A platform that carries a clay thrower's head tilts on this axle several times a minute for hours on end.

Measured from the middle of the axle:
- Two outer lugs have reamed 14 mm holes. Their inner faces are at ±65 mm and they are 10 mm thick.
- Two bronze bushes of 14 mm bore, fixed in the platform, lie between 52.5 and 64.5 mm on each side.
- The platform must turn on the bushes, not in the outer lugs.
- The platform and head weigh 490 N with a full load of clays. Allow 1,000 N for bumps on tow.
- Tilt runs from about 3° to 23°.
- The axle must come out sideways with hand tools so that the bushes can be changed.

Dust and rain reach it. One per machine, 1,000 a year.

Bronze bushes want a smooth, straight journal, so this is C45 bright bar, ground to 13.94 mm and blackened. Plain diameter from end to end lets it slide out through either lug.

Both ends are tapped M8, 18 mm deep. A screw and wide washer at each end pull against the outer lugs, and that friction keeps the axle still while the bushes turn. For this the axle is 149.6 mm long, 0.2 mm short of each lug's outer face, so the washers seat on the lugs and not on the axle.

Each side carries 500 N across 11.5 mm between the middles of lug and bush, which is 5.8 N m. The tapped hole reaches that section, but the ring of steel round it still sees only about 24 MPa. The diameter is set by the bushes, not by strength.

The part in build123d (millimetres):

```python
"""Pitch axle."""

from math import radians, tan
from build123d import *

PITCH = {3: 0.5, 4: 0.7, 5: 0.8, 6: 1, 8: 1.25, 10: 1.5, 12: 1.75, 16: 2, 20: 2.5}
SMALL_BUSH = (14, 18, 12, 24, 2)
RUN = 0.06
LEAD = 0.5
LUG_X = 65
LUG_T = 10
UNDER = (Align.CENTER, Align.CENTER, Align.MAX)
DOWN = Rot(180, 0, 0)


def turned(outside, inside=(), start=0, lead=LEAD, sharp=()):
    """The half section of a turned piece in the XZ plane: steps of (diameter, length), with lead-in chamfers on all but the sharp corners."""
    def chain(steps):
        z, points = start, []
        for d, length in steps:
            points += [(d / 2, z), (d / 2, z + length)]
            z += length
        return points
    corners = chain(outside) + chain(inside or [(0, sum(length for _, length in outside))])[::-1]
    points = []
    for a, b, c in zip([corners[-1], *corners], corners, [*corners[1:], corners[0]]):
        u, v = Vector(a) - Vector(b), Vector(c) - Vector(b)
        if b[0] and v.cross(u).Z > 0 and min(u.length, v.length) > 2.5 * lead and 2 * b[0] not in sharp:
            points += [tuple(Vector(b) + way.normalized() * lead)[:2] for way in (u, v)]
        else:
            points.append(b)
    with BuildSketch(Plane.XZ) as section:
        Polygon(*points, align=None)
    return section.sketch


def bore(at, d, depth):
    """A round hole that goes from a place down that place's Z axis."""
    with Locations(at):
        Cylinder(d / 2, depth, align=UNDER, mode=Mode.SUBTRACT)


def drilled(at, d, depth):
    bore(at, d, depth)
    with Locations(at * Pos(0, 0, -depth)):
        Cone(0, d / 2, d / 2 / tan(radians(59)), align=UNDER, mode=Mode.SUBTRACT)


def tapped(at, d, depth):
    bore(at, d, depth)
    drilled(at, d - PITCH[d], depth + 3 * PITCH[d])


END_THREAD = 18
half = LUG_X + LUG_T - 0.2

with BuildPart() as p:
    revolve(turned([(SMALL_BUSH[0] - RUN, 2 * half)], start=-half))
    for end in (Pos(0, 0, half), Pos(0, 0, -half) * DOWN):
        tapped(end, 8, END_THREAD)

result = p.part
```
